Where a robot's mast meets its deck, the plastic skin must neither buzz on the deck nor let dirt in. This part fills that joint. Datum: the axis of the mast's core.

- Core: 40 mm square with R3 corners, passing up through the joint.
- Skin: 2.8 mm wall, 76 mm wide outside, from 25 mm behind to 48 mm ahead of the axis; toward the front its sides fall in by 10 mm each.
- Gap between the level rubber deck covering and the skin's lower edge: 3.4 mm nominal. The skin is a formed part and its edge strays by some tenths.
- Slot through the deck and its covering, by which the nose deck slides off the core: 44 mm wide, from 22 mm ahead of the axis to 27 mm behind it. There the rear deck begins, which lifts straight up while the mast stands.
- The part goes on from above, over the core, before the skin is fitted.
- No load but the skin's light pressure; dry, indoors.
- 150 needed each year.

A gap that varies by tenths needs something soft that stays pressed over the whole range. The steel backing under it takes 0.5 mm of the 3.4 mm. Foam of 5 mm, squeezed to the 2.9 mm that are left, gives up 2.1 mm, about two fifths of its thickness. If the skin ends half a millimetre high, the foam still presses.

Foam and backing are laser cut, since a die for 150 a year would be idle nearly all the time. The outline follows the skin's foot and stands 2 mm outside it at each side, so the full 2.8 mm wall lands on foam even if the skin sits a little off centre. At the middle of front and rear the foam is flush with the skin, so it takes no room from the tote.

The opening is 41 mm square with R3.5 corners. With 0.5 mm round the core it slides down without tearing, and the core then keeps it in place.

Behind the core the deck's slot runs 27 mm back and the foam only 25 mm. Foam alone would not seal there: over a width of 44 mm the skin's rear wall would push it down into the slot, and an opening of 2 mm behind the mast would let dirt in. So a backing of 0.5 mm stainless sheet is glued under the foam, deburred, with the same outline and opening and a tab at its rear, 50 mm wide, that ends 26.5 mm behind the axis. That bridges the slot and still lets the rear deck lift past. Behind the skin the tab takes 1.5 mm from the tote, though it is only 0.5 mm high.

Between the tab and the rear deck a slit of 0.5 mm would still let dirt in, or of 1 mm if the backing sits forward on the core. So a strip of the same foam, 44 mm wide, is glued under the backing from 20.5 to 29 mm behind the axis. It hangs in the slot, and the rear deck squeezes it by 1 mm or more as it comes down past it, even if that deck begins half a millimetre further back.

The part in build123d (millimetres):

```python
"""Mast gasket: foam on a steel backing, with a strip of foam under it. They are glued together, and drawn as one with the foam unsqueezed.

x points to the front and z up, from an origin on the floor: the core's axis is at x = 279, y = 0, and the deck covering's top at z = 310.
"""

import math
from build123d import *

DECK_Z = 304
DECK_T = 5
MAT_T = 1
DECK_TOP = DECK_Z + DECK_T + MAT_T
MAST_HALF = 38
MAST_DRAFT = 3
MAST_R = (5, 6, 8)
GASKET_T = 5
BACKING_T = 0.5
BACKING_TAB = (26.5, 50)  # where it ends behind the core's axis, and its width; it reaches out over the deck's slot
STRIP = (20.5, 29, 44)  # from and to, behind the axis, and its width; it hangs in that slot
MAST_BEVEL = (0.35, 10)  # each side falls away toward the front: share of the depth, and by how much
MAST_ROWS = [(313, 254, 327), (360, 254, 327), (405, 254, 327), (450, 253, 324), (500, 253, 316), (550, 252, 310), (600, 252, 309),
             (660, 251, 309), (720, 250, 309), (770, 247, 309), (815, 243, 309), (850, 239, 308), (875, 239, 307), (900, 246, 307),
             (925, 255, 309), (955, 265, 318), (990, 277, 330), (1025, 289, 342), (1055, 299, 352), (1080, 308, 356), (1106, 317, 356)]
MAST_X = 279
CORE = 40
CORE_R = 3
CUT = Mode.SUBTRACT


def tan(degrees):
    return math.tan(math.radians(degrees))


def level(z):
    return Plane.XY.offset(z)


def outline(plane, points):
    """A closed sketch through (u, v) or (u, v, corner radius)."""
    clockwise = sum(a[0] * b[1] - a[1] * b[0] for a, b in zip(points, [*points[1:], points[0]])) < 0
    with BuildSketch() as flat:
        Polygon(*[p[:2] for p in points[::-1 if clockwise else 1]], align=None)
        for p in points:
            if len(p) > 2:
                fillet(flat.vertices().sort_by_distance((*p[:2], 0))[0], p[2])
    return plane * flat.face()


def both_sides(half):
    """An outline that is symmetric about its first axis, from one half."""
    return [*half, *[(p[0], -p[1], *p[2:]) for p in reversed(half) if p[1]]]


def rounded(plane, size, r, about=(0, 0)):
    with BuildSketch(plane) as sketch:
        with Locations(about):
            SlotOverall(*size) if 2 * r == size[1] else RectangleRounded(*size, r)
    return sketch.sketch


def mast_section(rear, front, inset, parting):
    half, (share, fall) = MAST_HALF - inset, MAST_BEVEL
    lean, run = half * tan(MAST_DRAFT), share * (front - rear + 2 * inset)
    slant = math.degrees(math.atan2(fall, run))
    return [(rear + parting * tan(MAST_DRAFT), parting), (rear + lean, half, MAST_R[0] - inset), (front + inset - run - inset * tan(slant / 2), half, MAST_R[1] - inset),
            (front - lean, MAST_HALF - fall - inset * tan(45 - slant / 2), MAST_R[2] - inset), (front - parting * tan(MAST_DRAFT), parting)]


_, rear, front = MAST_ROWS[0]
with BuildPart() as gasket:
    (end, wide), (near, far, width) = BACKING_TAB, STRIP
    extrude(outline(level(DECK_TOP), both_sides(mast_section(rear - 2, front + 2, -2, 0)[1:-1])), amount=BACKING_T + GASKET_T)
    extrude(rounded(level(DECK_TOP), (CORE + 1, CORE + 1), CORE_R + 0.5, (MAST_X, 0)), amount=BACKING_T + GASKET_T, mode=CUT)
    extrude(outline(level(DECK_TOP), both_sides([(MAST_X - end, wide / 2, 1), (rear + 2, wide / 2)])), amount=BACKING_T)  # the backing's tab
    extrude(outline(level(DECK_TOP - GASKET_T), both_sides([(MAST_X - far, width / 2), (MAST_X - near, width / 2)])), amount=GASKET_T)  # the strip

result = gasket.part
```
